Left half of a walking toy's gearbox. Datum: crank axis on the seam plane; positions are (back, up) in mm.

- Motor: upright on the seam at −4, shaft down, from +30 to +55 up; 20.1 mm round, 15.1 mm over sideways flats; bosses 6.1 mm below, 10 mm above; two terminals on top, 6.6 mm ahead of and behind its axis.
- Three fixed 2 mm gear pins, 24 mm long, centred on the seam: (−4, 16), (−13.4, 12.6), (−11.9, 1.7). Their gears, 15.8, 15.7 and 17.7 mm across, end 8.3, 5.0 and 7.5 mm from the seam; the last is spring-loaded outward with 3.8 N.
- Crank: journal 7.4 mm at its disc, 23.8 mm out, tapering to 7.1 mm at 9.3 mm; 27 N on its pin 28 mm out. The gear on its shaft, 19.7 mm across, lies in the right half.
- Two 3 mm leg rods: (7, −27), (−12, −27). Leg hubs start 22.5 mm out; 16 N a leg.
- Chest mount: screw boss 16.5 mm out, 20 up, face 14 ahead, screwed from behind.
- Right half: mirrors the seam outline.
- 100,000 a year.

One moulding has to hold every axis in line, so all the bearings are formed in it. ABS is stiff and shrinks little, and at these speeds greased plain holes will do.

The case follows the gears and motor, 36 × 88 mm, with 1.2 mm walls. The loads lie well outside it, so bosses reach out to them. The crank's bearing ends 23.6 mm from the seam, close behind the disc. The rod bosses end at 22.3 mm. If one boss took a leg's 16 N alone, 17 mm from the wall, its 6.2 mm tube would see about 13 MPa.

The gear pins sit in blind sockets 12.3 mm from the seam, so they need no fixing. The socket bosses also set the gears' end play. A floor and two ribs cradle the motor by its flats, and a vent opens beside it.

Three screws pass through into the right half. The ear to the chest has an open slot, which forgives small errors in width both ways. Its closed end lies 15.0 mm from the seam, 0.4 mm short of the 2.2 mm screw. At 15.3 mm, where a plain 2.4 mm clearance hole would end, an ear only 0.1 mm too far out would already meet the screw. The right half's designer is asked for the same 15.0 mm in its ear. Everything draws square to the seam.

The model, in build123d:

```python
"""Gearbox left. x runs backward, y up from the robot's floor and z outward from the seam, so the brief's datum, the crank axis, is at (0, 178)."""

import math
from functools import cache
from build123d import *

DRAFT = 1
RIB_DRAFT = 0.6
PAST = 3  # skins and cores reach this far past the parting
PLAY = 0.2  # between mouldings that move
PILOT, CLEAR, BOSS = 1.75, 2.4, 4.2
CRANK_Y = 178
HIP_Y = 151
LEG_X = 28
HIP, FOLLOWER = 7, -12  # lever and follower stand behind and ahead of the centre of mass, so the weight takes up the play of both
LINK_T = 3.4
HIP_HUB = 5.5
ROD_D = 3
PIN_D = 2
MODULE = 0.5
PINION_TEETH = 10
SECOND_TEETH = 30
THIRD_TEETH = 34
OUTPUT_TEETH = 38
CLUTCH_CAP = (3.4, 6.6, 7.5)
CROWN_AT, SECOND_WAY = (-4, 194), 200
MOTOR_D, MOTOR_FLATS, MOTOR_L, MOTOR_Y = 20.1, 15.1, 25, 208  # size 130
MOTOR_BOSS = (10, 2.3)  # on its end cap
CASE = [(-16.6, 146.4, 4.5), (11.9, 146.4, 4.5), (11.9, 186, 6), (8.6, 196, 8), (8.6, 219, 3), (12.3, 222, 2), (12.3, 234.4, 2), (-15.7, 234.4, 2), (-15.7, 210, 3), (-23.7, 204, 4), (-23.2, 175, 10), (-16.6, 165, 8)]
CASE_H, CASE_WALL, CASE_SCREWS = 11, 1.2, [(-2.5, 158), (-20.9, 202.7), (9.5, 226.4)]
EAR_AT, EAR_T = (16.5, 198, 14), 3  # the gearbox's ears on their bosses
EAR_SLOT = 15  # the closed end of the ear's slot, 0.4 short of the screw, for an ear that sits too far out
CRANK_JOURNAL = 7.4
CRANK_FACE = LEG_X - LINK_T / 2 - 0.3
CRANK_BACK = CRANK_FACE - 2.2
GEAR_PIN = 24
PIN_FLOOR = GEAR_PIN / 2 + 0.3  # of the gear pins' sockets, which take the longest pin of ISO 2338
GEAR_BOSS, THRUST_BOSS = 4.3, 3.6  # round those sockets; all three are GEAR_BOSS in this half. One in the right half is slim, to clear the teeth of the crankshaft's gear


def tan(degrees):
    return math.tan(math.radians(degrees))


def polar(r, degrees, about=(0, 0)):
    return about[0] + r * math.cos(math.radians(degrees)), about[1] + r * math.sin(math.radians(degrees))


def rect(x0, x1, y0, y1, r=0):
    return [(x0, y0, r), (x1, y0, r), (x1, y1, r), (x0, y1, r)]


def outline(points, z, inset=0):
    """A closed wire through corners (x, y) or (x, y, radius), moved inward by inset."""
    spots = [Vector(p[0], p[1], z) for p in points]
    way = math.copysign(1, sum(a.cross(b).Z for a, b in zip(spots, spots[1:] + spots[:1])))
    corners = []
    for k, point in enumerate(points):
        a, b = (spots[k] - spots[k - 1]).normalized(), (spots[(k + 1) % len(spots)] - spots[k]).normalized()
        tip = spots[k] + Vector(0, 0, way).cross(a + b) * (inset / (1 + a.dot(b)))
        if len(point) > 2 and point[2]:
            r, half = max(point[2] - inset * math.copysign(1, way * a.cross(b).Z), 0.2), math.acos(a.dot(b)) / 2
            corners.append((tip - a * r * math.tan(half), tip + (b - a).normalized() * r * (1 / math.cos(half) - 1), tip + b * r * math.tan(half)))
        else:
            corners.append((tip,))
    edges = []
    for corner, after in zip(corners, corners[1:] + corners[:1]):
        edges += [Edge.make_three_point_arc(*corner)] if len(corner) > 1 else []
        edges.append(Edge.make_line(corner[-1], after[0]))
    return Wire(edges)


def pad(points, z0, z1, draft=DRAFT, inset=0, at=None):
    """A drafted extrusion that narrows from z0 to z1. The outline holds at z0, or at the height at."""
    slope = tan(draft) * math.copysign(1, z1 - z0)
    wires = [outline(points, z, inset + (z - (z0 if at is None else at)) * slope) for z in (z0, z1)]
    return Solid.make_loft(wires, True) if draft else Solid.extrude(Face(wires[0]), (0, 0, z1 - z0))


def peg(at, d, z0, z1, draft=0):
    """A round peg, d across at z0, that narrows toward z1 (a negative draft widens it)."""
    plane, high = Plane((*at[:2], z0), (1, 0, 0), (0, 0, z1 - z0)), abs(z1 - z0)
    return Solid.make_cone(d / 2, d / 2 - high * tan(draft), high, plane) if draft else Solid.make_cylinder(d / 2, high, plane)


def turned(profile, at=(0, 0, 0), axis=(0, 0, 1)):
    """A revolve of the outline (radius, height) or (radius, height, corner radius), closed along its axis."""
    face = Plane.XZ * Face(outline([(0, profile[0][1])] * bool(profile[0][0]) + profile + [(0, profile[-1][1])] * bool(profile[-1][0]), 0))
    return Plane(at, (1, 0, 0) if axis[2] else (0, 0, -1), axis) * Solid.revolve(face, 360, Axis.Z)


def behind(z=0):
    """All that lies on the core's side of the parting."""
    return Solid.make_box(600, 600, 100, Plane((-300, -200, z - 100)))


def posts(places, d=BOSS, z0=-PAST - 1, z1=45):
    """Bosses that stand on the inside of a shell."""
    return [peg(at, d + 2 * min(z0, 0) * tan(RIB_DRAFT), z0, z1, -RIB_DRAFT) for at in places]


def pilot(at, deep, z=0):
    """A tapping screw's hole, with its lead-in."""
    return turned([(CLEAR / 2, z - 1), (CLEAR / 2, z), (PILOT / 2 + 0.03, z + 0.5), (PILOT / 2 + 0.03 - deep * tan(RIB_DRAFT), z + deep)], (*at, 0))


def socket(at, d, z0, z1):
    """A drafted blind hole for a pin, d across at its end, with a lead-in."""
    r = d / 2 + (z1 - z0) * tan(RIB_DRAFT)
    return turned([(r + 0.2, z0 - 0.3), (r + 0.2, z0), (r, z0 + 0.2), (d / 2, z1)], (*at, 0))


def bore(d, z0, z1, at=(0, 0), draft=0):
    """A through hole with a lead-in at each end. With draft it is narrowest in the middle."""
    r = d / 2 + (z1 - z0) / 2 * tan(draft)
    waist = [(d / 2, (z0 + z1) / 2)] if draft else []
    return turned([(r + 0.2, z0 - 0.5), (r + 0.2, z0), (r, z0 + 0.2), *waist, (r, z1 - 0.2), (r + 0.2, z1), (r + 0.2, z1 + 0.5)], (*at, 0))


def third_axis():
    """The third gear meshes with both the second and the output gear."""
    a, b, gap = MODULE * (PINION_TEETH + OUTPUT_TEETH) / 2, MODULE * (PINION_TEETH + THIRD_TEETH) / 2, math.dist(CRANK_AT, SECOND_AT)
    return polar(a, bearing(CRANK_AT, SECOND_AT) + math.degrees(math.acos((a * a + gap * gap - b * b) / (2 * a * gap))), CRANK_AT)


def bearing(a, b):
    return math.degrees(math.atan2(b[1] - a[1], b[0] - a[0]))


CRANK_AT = (0, CRANK_Y)
SECOND_AT = polar(MODULE * (PINION_TEETH + SECOND_TEETH) / 2, SECOND_WAY, CROWN_AT)
THIRD_AT = third_axis()
GEAR_SPANS = [(CROWN_AT, -0.9, 8.3), (SECOND_AT, -4.1, 5), (THIRD_AT, -9, CLUTCH_CAP[2])]  # each gear's ends on its pin
END_PLAY = [(PLAY, 0.05), (PLAY, PLAY), (0, 0)]  # at those ends: its teeth push the crown onto its left boss, and the clutch spring fills its room
RODS, ROD_BOSS = [(HIP, HIP_Y), (FOLLOWER, HIP_Y)], LEG_X - HIP_HUB - PLAY


@cache
def case_skin(side):
    x, y, z = EAR_AT
    with BuildPart() as skin:
        add(pad(CASE, -PAST, CASE_H, DRAFT, at=0))
        add([peg(at, 6.2, CASE_H - 1, ROD_BOSS, DRAFT) for at in RODS] + [peg(CRANK_AT, CRANK_JOURNAL + 3.6, CASE_H - 1, CRANK_BACK - PLAY, DRAFT)] + [peg(at, GEAR_BOSS, CASE_H - 1, PIN_FLOOR + CASE_WALL, DRAFT) for at, _, _ in GEAR_SPANS])
        add(pad(rect(-z, EAR_T - z, y - 4.5, y + 4.5), CASE_H - 1, x + 3.5, RIB_DRAFT, at=x))  # the ear
        add([pad(rect(-z - 1, EAR_T - z + 1, y - CLEAR / 2, y + CLEAR / 2), x + 5, EAR_SLOT, RIB_DRAFT, at=EAR_SLOT), pad(rect(CROWN_AT[0] - 4, CROWN_AT[0] + 4, 214.5, 222.5, 1), 8, 12, 0)], mode=Mode.SUBTRACT)  # its slot, and the motor's vent
        add([peg(CRANK_AT, CRANK_JOURNAL + PLAY, CRANK_BACK, CASE_H - 2, RIB_DRAFT), peg(CRANK_AT, CRANK_JOURNAL + 1.2, CRANK_BACK, CRANK_BACK - 1, 40)], mode=Mode.SUBTRACT)  # the crank's bearing
        add([bore(ROD_D + 0.05, ROD_BOSS - 4.5, ROD_BOSS, at) for at in RODS], mode=Mode.SUBTRACT)
        add([peg(at, CLEAR + 0.2, CASE_H + 0.5, -1, RIB_DRAFT) for at in CASE_SCREWS] if side > 0 else [], mode=Mode.SUBTRACT)
    return skin.part


@cache
def case_core(side):
    x, top = CROWN_AT[0], MOTOR_Y + MOTOR_L
    tips = [(at, high + left if side > 0 else right - low) for (at, low, high), (right, left) in zip(GEAR_SPANS, END_PLAY)]
    with BuildPart() as core:
        add(pad(CASE, -1, CASE_H - CASE_WALL, DRAFT, CASE_WALL, 0))
        add([pad(rect(-19, 9.5, y, y + 1.3), 12, -2, RIB_DRAFT, at=4) for y in (MOTOR_Y - 1.35, 211.5, 223.5)], mode=Mode.SUBTRACT)  # the motor's floor and cradle
        add(posts(CASE_SCREWS, 4.8 if side > 0 else BOSS, z1=12), mode=Mode.SUBTRACT)
        add([turned([(MOTOR_D / 2 + 0.05, MOTOR_Y), (MOTOR_D / 2 + 0.05, top)], (x, 0, 0), (0, 1, 0)) & behind(MOTOR_FLATS / 2 + 0.05), turned([(3.1, MOTOR_Y - 2), (3.1, MOTOR_Y + 1)], (x, 0, 0), (0, 1, 0)),
             pad(rect(x - 8.2, x + 8.2, top - 1, top + 3), -1, 2.6, 2), turned([(MOTOR_BOSS[0] / 2 + 0.3, top - 1), (MOTOR_BOSS[0] / 2 + 0.3, top + 3)], (x, 0, 0), (0, 1, 0)), behind()])
        add([peg(at, THRUST_BOSS if side < 0 and at == THIRD_AT else GEAR_BOSS, tip, 12, -RIB_DRAFT) for at, tip in tips], mode=Mode.SUBTRACT)
        add([socket(at, PIN_D, tip, PIN_FLOOR) for at, tip in tips] + [peg(at, ROD_D + 0.7, CASE_H - 2, ROD_BOSS - 4.4, DRAFT) for at in RODS])
        add([pilot(at, 9.5) for at in CASE_SCREWS] if side < 0 else [])
    return core.part


skin = case_skin(1)
core = case_core(1)
mirrored = False

with BuildPart() as moulding:
    add(skin)
    add(core, mode=Mode.SUBTRACT)
    if mirrored:
        mirror(about=Plane.XY, mode=Mode.REPLACE)

result = moulding.part
```
